- Top plate of a welded vacuum chamber; it also spreads process gas over the work.
- Datum: inner face z = 0, middle of the width x = 0, front edge y = 0.
- Welded to side walls with inner faces at x = ±95 and outer ones at ±107, a front flange at y = 0 and a back plate at y = 212.
- Gas manifold above, centred at (45, 60), 30 wide, its underside at z = 11.5, sealed by an O-ring; M4 screws 98 apart along x.
- Gas plate below, 182 × 150, centred at y = 90: six M4 screws at x = -75, 0, 75 and y = 45, 135. Its 27 holes of 0.8 lie in rows at y = 30, 90, 150, from x = -80 to 80.
- Thermal cut-out on top: M3 screws at x = ±12, y = 136.
- Heat sinks on both side edges, in the planes x = ±106.5: M4 screws at y = 50, 125, 200, z = 6; bases 166 long, centred at y = 125.
- Load: 1 bar over 190 × 212, 4.1 kN.
- Oxygen and CF4 plasma inside. 150 a year.

One plate can be both lid and gas distributor if the channels are milled into its underside and the gas plate closes them. I use 12 mm 6061, left bare for the plasma.

Three channels follow the rows of holes, and a cross channel at x = 45 joins them under the 5 mm inlet. Each is 10 × 5, 50 mm² against 13.6 mm² for all 27 holes together, so the holes set the flow and share it nearly evenly.

Apart from the screw holes, the thinnest place is 6.5 mm, where the cross channel passes under the manifold's seat: 0.34 × 0.101 × 190² / 6.5² ≈ 29 MPa, safe beside a weld.

Every screw thread is blind, with at least 1.8 mm of metal left, so none can leak. The seats for manifold and heat sinks are skimmed 0.5 deep after welding, which removes the distortion.

CAD program (CadQuery, mm):

```python
"""Chamber roof. Channels in its underside spread the gas from the manifold over the gas plate."""

import cadquery as cq

PITCH = {2.5: 0.45, 3: 0.5, 4: 0.7, 5: 0.8, 6: 1}
BLIND = {3: 6.5, 4: 7.6, 5: 7.8}  # depth of threads that stop inside a wall
AXIS_X = 5
ROOM_W = 190
ROOM_D = 222
WALL = 12
FLANGE_T = 10
BODY_W = ROOM_W + 2 * WALL
BODY_L = ROOM_D - FLANGE_T
BRACKET_Y = 125
GAS_PLATE_Y = 90
GAS_ROWS = 3
GAS_ROW_PITCH = 60
GAS_HOLES = 9
GAS_HOLE_PITCH = 20
CHANNEL_W, CHANNEL_DEEP, GAS_INLET_D = 10, 5, 5  # so wide that the holes share the gas within 5%
CHANNEL_L, HEADER_L = (GAS_HOLES - 1) * GAS_HOLE_PITCH, (GAS_ROWS - 1) * GAS_ROW_PITCH
CHANNELS = [(0, GAS_PLATE_Y - HEADER_L / 2 + k * GAS_ROW_PITCH) for k in range(GAS_ROWS)]
GAS_PLATE_SCREWS = [(x, y) for x in (-75, 0, 75) for y in (-45, 45)]
THERMOSTAT_Y = 136
THERMOSTAT_SCREWS = 24
COOLER_SEAT_L = 174
COOLER_SUNK = 0.5
COOLER_SCREW_PITCH = 75
COOLER_X, COOLER_SCREW_Y = BODY_W / 2 - COOLER_SUNK, [BRACKET_Y + k * COOLER_SCREW_PITCH for k in (-1, 0, 1)]
MANIFOLD_X = 50
MANIFOLD_Y = 60
MANIFOLD_SCREWS = 98
MANIFOLD_SEAT_W, MANIFOLD_SUNK = 44, 0.5  # milled across the roof after welding
GAS_INLET = (MANIFOLD_X - AXIS_X, MANIFOLD_Y)


def pair(pitch):
    return (-pitch / 2, pitch / 2)


def turned(*profile):
    """A solid of revolution about z, from points (diameter, z)."""
    return (
        cq.Workplane("XZ")
        .polyline([(d / 2, z) for d, z in profile])
        .close()
        .revolve(360, (0, 0, 0), (0, 1, 0))
    )


def core_hole(d, deep, pitch):
    """Diameter and depth of the hole for a tap; it goes 1.5 pitches further than the thread."""
    return round(d - pitch, 1), round(deep + 1.5 * pitch + 0.04, 1)


def tapped(plane, points, d):
    """Blind tapped holes at points of a plane, going down from it."""
    deep = BLIND[d]
    core, floor = core_hole(d, deep, PITCH[d])
    hole = turned((0, 0), (d, 0), (d, -deep), (core, -deep), (core, -floor), (0, -floor - 0.3 * core)).val()
    return cq.Workplane(plane).pushPoints(points).eachpoint(lambda loc: hole.moved(loc), True)


def chamber_plate():
    """The roof's blank, with the heat sinks' seats and threads in its edges."""
    plate = cq.Workplane("XY").box(BODY_W, BODY_L, WALL, centered=(True, False, False))
    for side in (-1, 1):
        seat = cq.Workplane("XY", origin=(side * (COOLER_X + COOLER_SUNK / 2), BRACKET_Y, WALL / 2)).box(
            COOLER_SUNK, COOLER_SEAT_L, WALL
        )
        edge = cq.Plane(origin=(side * COOLER_X, 0, WALL / 2), xDir=(0, 1, 0), normal=(side, 0, 0))
        plate = plate.cut(seat).cut(tapped(edge, [(y, 0) for y in COOLER_SCREW_Y], 4))
    return plate


channels = (
    cq.Workplane("XY")
    .pushPoints(CHANNELS)
    .slot2D(CHANNEL_L + CHANNEL_W, CHANNEL_W)
    .extrude(CHANNEL_DEEP)
)
header = (
    cq.Workplane("XY")
    .center(GAS_INLET[0], GAS_PLATE_Y)
    .slot2D(HEADER_L + CHANNEL_W, CHANNEL_W, 90)
    .extrude(CHANNEL_DEEP)
)
manifold_seat = cq.Workplane("XY", origin=(0, MANIFOLD_Y, WALL - MANIFOLD_SUNK)).box(
    BODY_W, MANIFOLD_SEAT_W, MANIFOLD_SUNK, centered=(True, True, False)
)
gas_inlet = cq.Workplane("XY").center(*GAS_INLET).circle(GAS_INLET_D / 2).extrude(WALL)

manifold_plane = cq.Plane(origin=(*GAS_INLET, WALL - MANIFOLD_SUNK), xDir=(1, 0, 0), normal=(0, 0, 1))
thermostat_plane = cq.Plane(origin=(0, THERMOSTAT_Y, WALL), xDir=(1, 0, 0), normal=(0, 0, 1))
gas_plate_plane = cq.Plane(origin=(0, GAS_PLATE_Y, 0), xDir=(1, 0, 0), normal=(0, 0, -1))

roof = (
    chamber_plate()
    .cut(channels)
    .cut(header)
    .cut(manifold_seat)
    .cut(gas_inlet)
    .cut(tapped(manifold_plane, [(x, 0) for x in pair(MANIFOLD_SCREWS)], 4))
    .cut(tapped(thermostat_plane, [(x, 0) for x in pair(THERMOSTAT_SCREWS)], 3))
    .cut(tapped(gas_plate_plane, GAS_PLATE_SCREWS, 4))
)

result = roof
```
